- Carries a painting robot's J3 and J4 drives, and through them the forearm.
- Datum: J3 axis, forearm level; X rearward, Y up, Z toward the J3 motor.
- J3 reducer: pilot Ø110, face z = −17, sixteen M5 on Ø122. Motor: pilot Ø70, face z = 15, four M6 on Ø90.
- J4 axis at y = 175, running forward. Reducer: pilot Ø90, face x = −72, eight M4 on Ø101. A 95 × 120 × 13 bearing ends at x = −140.
- J4's motor hangs 54 mm below that axis; its belt, at x = −50, must be checked in place.
- A V-ring of 79 mm inner radius seals toward the lower arm at z = −121. The forearm's own, of 57 mm, runs on the housing's front face at x = −140.
- Two stop buffers, at radius 106 and z = −98, strike from either side of a line 55° from X, with 7.3 kN.
- A Ø20 cable bundle enters beside J3.
- Gun valves: four M8 on top.
- Covers: over the J3 motor at z = 88, four M5 on Ø154; over the rear opening at x = 98, four M5 at y = 116 and 236, z = ±53.
- Inside: a plug plate at x = 52 on two M5 at y = 175, z = ±52; a cable clip on one M5 at x = −10, y = 193, z = −52.
- J3's grease enters from below, by an M8 port at z = 3.
- Every kilogram loads J2. Sprayed and washed. 300 a year.

Two crossing drives and a sealed cable room in one light part call for a cored casting. It is sand cast in A356, treated to T6 and machined from all six sides, so the J3 and J4 bores are cut in one solid piece.

The J3 barrel has a 32 mm bulkhead, with the reducer piloted on one side and the motor on the other. Above it is a box 134 mm wide with 6 mm walls, open at the rear so that the J4 motor, belt and plugs go in from there. A 12 mm front bulkhead takes the J4 reducer. The bearing seat at the nose, about 35 mm ahead of the reducer's own bearing, helps it carry the forearm's tilting load.

Windows in the barrel let the cables up into the box. A tapped M20 port in the flank gives access to the belt. A 24 mm rib on the barrel, out to radius 120, meets the buffers, and two lugs on top hold the M8 threads.

The part in build123d (millimetres):

```python
"""Elbow housing."""

import math
from functools import cache
from typing import NamedTuple
from build123d import *

SHOULDER_X, SHOULDER_H = -175, 540
ARM_L = 850
ELBOW_RISE = 175
ARM_LEAN = 14.5
FOREARM_DIP = 19.1
WORLD = Location()
TURRET = Rot(90, 0, 0)
SHOULDER = TURRET * Pos(SHOULDER_X, SHOULDER_H)
ARM = SHOULDER * Rot(0, 0, -ARM_LEAN)
ARM_TOP = ARM * Pos(0, ARM_L)
ELBOW = ARM_TOP * Rot(0, 0, ARM_LEAN + FOREARM_DIP)
FLIP, FORWARD, REARWARD = Rot(180, 0, 0), Rot(0, -90, 0), Rot(0, 90, 0)
ROLL = ELBOW * Pos(0, ELBOW_RISE) * FORWARD  # Z runs forward along J4, from over J3


def up(z):
    return Pos(0, 0, z)


def polar(r, angle):
    return r * math.cos(math.radians(angle)), r * math.sin(math.radians(angle))


def ring(d, count, first=0):
    return [polar(d / 2, first + 360 * k / count) for k in range(count)]


def grid(xs, ys):
    return [(x, y) for x in xs for y in ys]


DRAFT = math.tan(math.radians(1.1))  # cast walls lean by this much
STOCK = 3
LEAD = 0.5
PRESS = 0.01
FLOAT = 0.5  # under a support bearing's outer ring, so that the reducer alone sets the axis's end position
THIN_CORD = 1
THIN_CRUSH = 1.4 * THIN_CORD
V_RING_SEAT = 6
PITCH = {2: 0.4, 3: 0.5, 4: 0.7, 5: 0.8, 6: 1, 8: 1.25, 10: 1.5, 12: 1.75, 16: 1.5, 20: 1.5}


class Bolts(NamedTuple):
    """A screwed joint: its face (Z toward the heads), the holes on it, thread, screw length, clamped thickness, and the pitch if it is fine."""
    face: Location
    spots: list
    m: int
    length: float
    grip: float = 0
    fine: float = 0

    @property
    def pitch(self):
        return self.fine or PITCH[self.m]

    @property
    def thread(self):
        return math.ceil(self.length - self.grip + 1.5 * self.pitch)

    def places(self, frame=WORLD, z=0):
        return [frame.inverse() * self.face * Pos(x, y, z) for x, y in self.spots]


class Seat(NamedTuple):
    """A machined round recess: its mouth (Z out of the metal), diameter, depth and lead-in."""
    face: Location
    d: float
    deep: float
    lead: float = LEAD


def zero_mark(frame, angle, r, z):
    """A drilled mark on a rim. Each axis has two, which lie in line at its zero; the encoder's count within one turn gives the rest."""
    return Seat(frame * Rot(0, 0, angle) * Pos(r, 0, z) * REARWARD, 3, 1.5, 0)


class Servo(NamedTuple):
    frame: float
    pilot: float
    pilot_h: float
    circle: float
    screw: int
    flange: float
    shaft: float
    shaft_l: float
    collar: float
    stator_l: float
    brake_l: float
    encoder_l: float
    key: float = 0

    @property
    def spots(self):
        return ring(self.circle, 4 if self.frame > 40 else 2, 45)

    @property
    def flat(self):
        return self.shaft / 2 - (1 if self.shaft > 10 else 0.5)


SERVO_80 = Servo(80, 70, 3, 90, 6, 8, 19, 35, 10, 68, 28, 25, 6)


class Reducer(NamedTuple):
    """Z runs toward the output, from the face that the case is bolted to."""
    pilot: float
    back: float
    flange: float
    flange_z: tuple
    body: float
    body_z: float
    out: float
    out_z: float
    hub: float
    ratio: float


RV_J3 = Reducer(110, -12, 133, (0, 15), 110, 34, 94, 42, 30, 126)
SW_J4 = Reducer(90, -12, 110, (0, 8), 92, 30, 78, 34, 38, 50)
CLAMP_T = 2
BARREL_END, SPIGOT_H, SPIGOT_WALL, MOUTH_L = -114, V_RING_SEAT, 2.5, 15
J3_R, J3_ROOM_R, J3_SPIGOT_R, J3_FACE = 85, 77, 79, -17
J3_RIB_ANGLE, J3_RIB_W, J3_RIB_R, J3_RIB_END = 55, 24, 120, -112  # J3's stop: a rib on the elbow runs between two lugs on the arm
J3_BUFFER_Z = -98
J3_MARK = 270
ELBOW_W, ELBOW_LOW, ELBOW_TOP, ELBOW_CHAMFER, ELBOW_WALL = 134, 102, (245, 250), 13, 6
ELBOW_FRONT, ELBOW_REAR, NOSE_R, NOSE_CONE = 140, 98, 69, 36
WEB_NEAR, WEB_FRONT, WEB_REAR = 48, -122, 82
TOP_LUG_X, TOP_LUG_W, TOP_LUG_L, TOP_LUG_Y, TOP_LUG_BLEND = (-88, 42), 16, 82, 257, 6
J3_COVER_Z = 88
J3_MOTOR_FACE, J3_WINDOW = 15, (-60, -36)
J4_FACE, J4_BULKHEAD, J4_BEARING = 72, 60, (95, 120, 13)  # bearing 6819, 35 ahead of the reducer's own
WEB_POCKET = (-76, 112)
J4_CENTRES = 54.2
J4_BELT_Z = J4_BULKHEAD - 10
PLUG_PLATE_X = 52
PLUG_PLATE_T = 3
PLUG_PLATE_SCREWS = 52
PLUG_PLATE = ELBOW * Pos(PLUG_PLATE_X, ELBOW_RISE) * REARWARD
J3_UNIT = ELBOW * up(J3_FACE) * FLIP
J3_MOTOR = ELBOW * up(J3_MOTOR_FACE) * Rot(0, 0, 180) * FLIP
REAR = ELBOW * Pos(ELBOW_REAR, (ELBOW_LOW + ELBOW_TOP[1]) / 2) * REARWARD
J4_UNIT = ROLL * up(J4_FACE)
J3_SEAT = Seat(J3_UNIT, RV_J3.pilot, 1 - RV_J3.back)
J3_MOTOR_SEAT = Seat(J3_MOTOR * FLIP, SERVO_80.pilot, J3_MOTOR_FACE - J3_FACE - J3_SEAT.deep, THIN_CRUSH)
J4_BEARING_SEAT = Seat(ROLL * up(ELBOW_FRONT), J4_BEARING[1] - PRESS, J4_BEARING[2] + FLOAT)
J4_RECESS = Seat(ROLL * up(ELBOW_FRONT), SW_J4.flange + 4, ELBOW_FRONT - J4_FACE, 0)
J4_SEAT = Seat(J4_UNIT, SW_J4.pilot, J4_FACE - J4_BULKHEAD)
J3_CASE_BOLTS = Bolts(J3_UNIT, ring(122, 16, 11.25), 5, 25, RV_J3.flange_z[1])
J3_MOTOR_BOLTS = Bolts(J3_MOTOR * FLIP, SERVO_80.spots, 6, 18, SERVO_80.flange)
J3_COVER_BOLTS = Bolts(ELBOW * up(J3_COVER_Z), ring(154, 4), 5, 25, 15)
REAR_BOLTS = Bolts(REAR, grid((-53, 53), (-60, 60)), 5, 16, 6)
J4_CASE_BOLTS = Bolts(J4_UNIT, ring(101, 8, 22.5), 4, 16, SW_J4.flange_z[1])
J3_GREASE = Bolts(ELBOW * Pos(0, -J3_R - 2, 3) * Rot(90, 0, 0), [(0, 0)], 8, 9)
TOP_TAPS = Bolts(ELBOW * Pos(0, TOP_LUG_Y) * Rot(-90, 0, 0), grid(TOP_LUG_X, (-25, 25)), 8, 10)  # for the gun's valves only: a lifting eye's 13 shank and 20 collar would not seat in these 12 deep holes and 16 wide lugs
BELT_PORT = Bolts(ELBOW * Pos(4 - J4_BELT_Z, ELBOW_RISE - J4_CENTRES / 2, -ELBOW_W / 2) * FLIP, [(0, 0)], 20, ELBOW_WALL)  # the J4 belt is guided and its tension read through it
J4_MARK = 180
ELBOW_MARKS = [zero_mark(ELBOW, J3_MARK, J3_R, BARREL_END + 6), zero_mark(ROLL, J4_MARK, ELBOW_W / 2, ELBOW_FRONT - 6)]
PLUG_PLATE_BOLTS = Bolts(PLUG_PLATE, ring(2 * PLUG_PLATE_SCREWS, 2), 5, 12, PLUG_PLATE_T)
ELBOW_CLAMP_BOLT = Bolts(PLUG_PLATE * Pos(PLUG_PLATE_SCREWS, 18, -62), [(0, 0)], 5, 12, CLAMP_T)


def outline(circles, inset=0):
    """The face inside arcs (x, y, r) and their common tangents, counterclockwise; a negative r is a hollow."""
    circles = [(x, y, r - inset) for x, y, r in circles]
    normals = []
    for (x0, y0, r0), (x1, y1, r1) in zip(circles, circles[1:] + circles[:1]):
        ratio = (r0 - r1) / math.hypot(x1 - x0, y1 - y0)
        normals.append(math.atan2(y1 - y0, x1 - x0) - math.acos(ratio if abs(ratio) < 1 - 1e-10 else round(ratio)))
    edges = []
    for k, (x, y, r) in enumerate(circles):
        a, b, (nx, ny, nr) = normals[k - 1], normals[k], circles[(k + 1) % len(circles)]
        sweep = (b - a) % math.tau if r > 0 else -((a - b) % math.tau)
        points = [Vector(x + r * math.cos(t), y + r * math.sin(t)) for t in (a, a + sweep / 2, b)]
        edges.append(Edge.make_three_point_arc(*points))
        onward = Vector(nx + nr * math.cos(b), ny + nr * math.sin(b))
        if (onward - points[2]).length > 1e-3:
            edges.append(Edge.make_line(points[2], onward))
    return Face(Wire(edges))


def oblong(w, h, r, x=0, y=0):
    return [(x + i * (w / 2 - r), y + j * (h / 2 - r), r) for i, j in ((1, -1), (1, 1), (-1, 1), (-1, -1))]


def polygon(points, inset=0):
    """A counterclockwise polygon, its sides moved inward."""
    corners = []
    for before, here, after in zip(points[-1:] + points[:-1], points, points[1:] + points[:1]):
        n, m = (Vector(p[1] - q[1], q[0] - p[0]).normalized() for p, q in ((before, here), (here, after)))
        corners.append(Vector(*here) + (n + m) * (inset / (1 + n.dot(m))))
    return Face(Wire.make_polygon(corners))


def tiers(shape, levels, at=WORLD):
    """A ruled loft through one outline at several (z, inset)."""
    draw = outline if len(shape[0]) == 3 else polygon
    return Solid.make_loft([(at * up(z) * draw(shape, inset)).outer_wire() for z, inset in levels], ruled=True)


def drafted(z0, z1, parting, inset=0):
    """Levels from z0 to z1 that draw away from the parting; inset holds at the parting."""
    return [(z, inset + DRAFT * abs(z - parting)) for z in ([z0, parting, z1] if z0 < parting < z1 else [z0, z1])]


def spun(profile, at=WORLD):
    """A solid of revolution about Z through (r, z) corners; a third number rounds that corner."""
    face = Face(Wire.make_polygon([(p[0], 0, p[1]) for p in profile]))
    for r, z, *radius in profile:
        if radius:
            face = face.fillet_2d(radius[0], [face.vertices().sort_by_distance((r, 0, z))[0]])
    return at * Solid.revolve(face, 360, Axis.Z)


def rod(d, z0, z1, at=WORLD):
    return at * Solid.make_cylinder(d / 2, z1 - z0, Plane.XY.offset(z0))


def slab(xs, ys, zs, at=WORLD):
    return at * Solid.make_box(xs[1] - xs[0], ys[1] - ys[0], zs[1] - zs[0], Plane((xs[0], ys[0], zs[0])))


def prism(face, z0, z1, at=WORLD):
    return at * Solid.extrude(up(z0) * face, (0, 0, z1 - z0))


def local(frame, place):
    return frame.inverse() * place


def cut(*solids):
    add(list(solids), mode=Mode.SUBTRACT)


def keep(solid):
    add(solid, mode=Mode.INTERSECT)


def bore(frame, *seats, through=0):
    for s in seats:
        r = s.d / 2
        mouth = [(r, -s.lead), (r + s.lead, 0), (r + s.lead, 2 * STOCK)] if s.lead else [(r, 2 * STOCK)]
        cut(spun([(0, -s.deep - through), (r, -s.deep - through), *mouth, (0, 2 * STOCK)], local(frame, s.face)))


def tap(frame, *joints, deep=None):
    cut(*[rod(j.m, -(deep or j.thread), 2, p) for j in joints for p in j.places(frame)])


def bosses(frame, joint, r, z0, z1):
    return [rod(2 * r, z0, z1, p) for p in joint.places(frame)]


def barrel_mouth(far, room_r, spigot_r):
    """A barrel's core narrows at its end, under the V-ring's spigot."""
    cored = spigot_r - SPIGOT_WALL - 2
    return [(0, far), (cored, far), (cored, BARREL_END + 3), (room_r, BARREL_END - SPIGOT_H + MOUTH_L)]


def barrel_end(at, r, spigot_r):
    """The end of a joint's barrel, with the spigot that carries the V-ring."""
    end = BARREL_END - SPIGOT_H
    cut(spun([(0, end - 10), (r + 5, end - 10), (r + 5, BARREL_END), (spigot_r, BARREL_END), (spigot_r, end), (0, end)], at))


def mouth(frame, spigot_r):
    """The bore of a barrel's end, past which the cable loop rolls."""
    return Seat(frame * up(BARREL_END - SPIGOT_H) * FLIP, 2 * (spigot_r - SPIGOT_WALL), MOUTH_L)


def grease_port(frame, port, deep):
    tap(frame, port)
    cut(rod(port.m - port.pitch, -deep - 2, 0, port.places(frame)[0]))


ALONG_ROLL = local(ELBOW, ROLL)


def elbow_top(x):
    return ELBOW_TOP[0] + (ELBOW_TOP[1] - ELBOW_TOP[0]) * (x + ELBOW_FRONT) / (ELBOW_FRONT + ELBOW_REAR)


def elbow_box(x0, x1, inset=0):
    side = [(x0, ELBOW_LOW), (x1, ELBOW_LOW), (x1, elbow_top(x1)), (x0, elbow_top(x0))]
    flank, chamfer_z = ELBOW_W / 2 - inset, ELBOW_W / 2 - ELBOW_CHAMFER - 0.4 * inset
    edge = inset + flank - chamfer_z
    return tiers(side, [(-flank, edge), (-chamfer_z, inset), (0, inset - DRAFT * chamfer_z), (chamfer_z, inset), (flank, edge)])


def elbow_web():
    foot = polar(J3_R - 1, 201)
    return [(WEB_FRONT - 6, ELBOW_LOW + 18), foot, (WEB_REAR, -10), (WEB_REAR, ELBOW_LOW + 18)]


@cache
def elbow_form():
    front, rear, far, near = ELBOW_FRONT + STOCK, ELBOW_REAR + STOCK, BARREL_END - SPIGOT_H - STOCK, J3_COVER_Z + STOCK
    with BuildPart() as form:
        add(elbow_box(-front - 20, rear + 20))
        keep(spun([(0, -rear), (120, -rear), (120, front - NOSE_CONE - 25), (NOSE_R, ELBOW_FRONT), (NOSE_R - 3, front), (0, front)], ALONG_ROLL))
        ends, flank = oblong(TOP_LUG_W, TOP_LUG_L, 4), TOP_LUG_W / 2 + DRAFT * TOP_LUG_L / 2
        plan = outline([ends[0], (flank - TOP_LUG_L, 0, TOP_LUG_L), *ends[1:3], (TOP_LUG_L - flank, 0, TOP_LUG_L), ends[3]])
        add([prism(plan, -15, 2, local(ELBOW, TOP_TAPS.face) * Pos(x, 0)) for x in TOP_LUG_X])
        fillet(form.edges(Select.NEW), TOP_LUG_BLEND)
        add(tiers(elbow_web(), [(-ELBOW_W / 2 + 1, DRAFT * ELBOW_W / 2), (0, 0), (WEB_NEAR - 10, DRAFT * WEB_NEAR), (WEB_NEAR, 11)]))
        add(spun([(0, far), (J3_R + DRAFT * (J3_COVER_Z + far), far), (J3_R + DRAFT * J3_COVER_Z, 0), (J3_R - DRAFT * STOCK, near), (0, near)]))
        add(tiers(oblong(J3_RIB_R - J3_ROOM_R + 10, J3_RIB_W, 3, (J3_RIB_R + J3_ROOM_R - 10) / 2), drafted(J3_RIB_END, 0, 0, DRAFT * J3_BUFFER_Z), Rot(0, 0, J3_RIB_ANGLE)))
    return form.part


@cache
def elbow_core():
    far, seat = BARREL_END - SPIGOT_H - STOCK - 1, J3_FACE - STOCK
    with BuildPart() as motor_room:
        add(rod(2 * J3_ROOM_R, J3_MOTOR_FACE - 1, J3_COVER_Z + STOCK + 1))
        cut(*bosses(ELBOW, J3_COVER_BOLTS, 7.5, -20, 10), rod(SERVO_80.circle + 18, 0, J3_MOTOR_FACE + STOCK))
    with BuildPart() as core:
        add(elbow_box(WEB_POCKET[0] - 20, ELBOW_REAR + 30, ELBOW_WALL))
        add(prism(polygon(elbow_web(), ELBOW_WALL + 1), J3_WINDOW[0], WEB_NEAR - ELBOW_WALL - 1))
        keep(slab((WEB_POCKET[0], ELBOW_REAR + STOCK + 1), (0, 300), (-100, 100)))
        cut(slab((-ELBOW_FRONT, -J4_BULKHEAD), (WEB_POCKET[1], 300), (-100, 100)), *bosses(ELBOW, TOP_TAPS, 8, -22, 0))
        cut(rod(2 * J3_R - 3, -100, 100), *bosses(ELBOW, REAR_BOLTS, 8, -20, 10))
        cut(*[prism(outline(oblong(25, 14, 6, side * 6)), -17, 0, at) for at, side in zip(PLUG_PLATE_BOLTS.places(ELBOW) + ELBOW_CLAMP_BOLT.places(ELBOW), (1, -1, 1))])
        add(motor_room.part)
        add(spun([*barrel_mouth(far, J3_ROOM_R, J3_SPIGOT_R), (J3_ROOM_R, J3_FACE + 2), (RV_J3.flange / 2 + 3, J3_FACE + 2), (RV_J3.flange / 2, seat), (RV_J3.pilot / 2 - STOCK, seat), (RV_J3.pilot / 2 - STOCK, seat + J3_SEAT.deep),
                  (SERVO_80.pilot / 2 - STOCK, seat + J3_SEAT.deep), (SERVO_80.pilot / 2 - STOCK, J3_MOTOR_FACE + 10), (0, J3_MOTOR_FACE + 10)]))
        add(slab((5, WEB_REAR - ELBOW_WALL - 1), (22, J3_R + 10), J3_WINDOW))  # cable windows
        add(slab((25, WEB_REAR - ELBOW_WALL - 1), (22, J3_R + 10), (J3_MOTOR_FACE + 6, WEB_NEAR - ELBOW_WALL - 1)))
        recess, pilot = J4_RECESS.d / 2 - STOCK, SW_J4.pilot / 2 - STOCK
        add(spun([(0, J4_BULKHEAD - 1), (pilot, J4_BULKHEAD - 1), (pilot, J4_FACE + STOCK), (recess, J4_FACE + STOCK), (recess, ELBOW_FRONT + STOCK + 1), (0, ELBOW_FRONT + STOCK + 1)], ALONG_ROLL))
    return core.part


with BuildPart() as elbow:
    add(elbow_form())
    cut(elbow_core())
    cut(rod(300, ELBOW_FRONT, ELBOW_FRONT + 10, ALONG_ROLL), rod(300, 0, 10, local(ELBOW, REAR)))
    cut(rod(2 * J3_R + 10, J3_COVER_Z, J3_COVER_Z + 10), rod(SERVO_80.circle + 20, J3_MOTOR_FACE, J3_MOTOR_FACE + 10), rod(RV_J3.flange + 8, J3_FACE - 10, J3_FACE))
    barrel_end(WORLD, J3_R, J3_SPIGOT_R)
    cut(slab((-ELBOW_FRONT, ELBOW_REAR), (TOP_LUG_Y, 300), (-ELBOW_W, ELBOW_W)))
    bore(ELBOW, J3_SEAT, J3_MOTOR_SEAT, J4_BEARING_SEAT, J4_RECESS, J4_SEAT, mouth(ELBOW, J3_SPIGOT_R), *ELBOW_MARKS)
    tap(ELBOW, J3_CASE_BOLTS, J3_MOTOR_BOLTS, J3_COVER_BOLTS, REAR_BOLTS, PLUG_PLATE_BOLTS, ELBOW_CLAMP_BOLT, TOP_TAPS, BELT_PORT)
    tap(ELBOW, J4_CASE_BOLTS, deep=J4_SEAT.deep + 2)
    grease_port(ELBOW, J3_GREASE, J3_R + 2 - SERVO_80.pilot / 2)

result = elbow.part
```
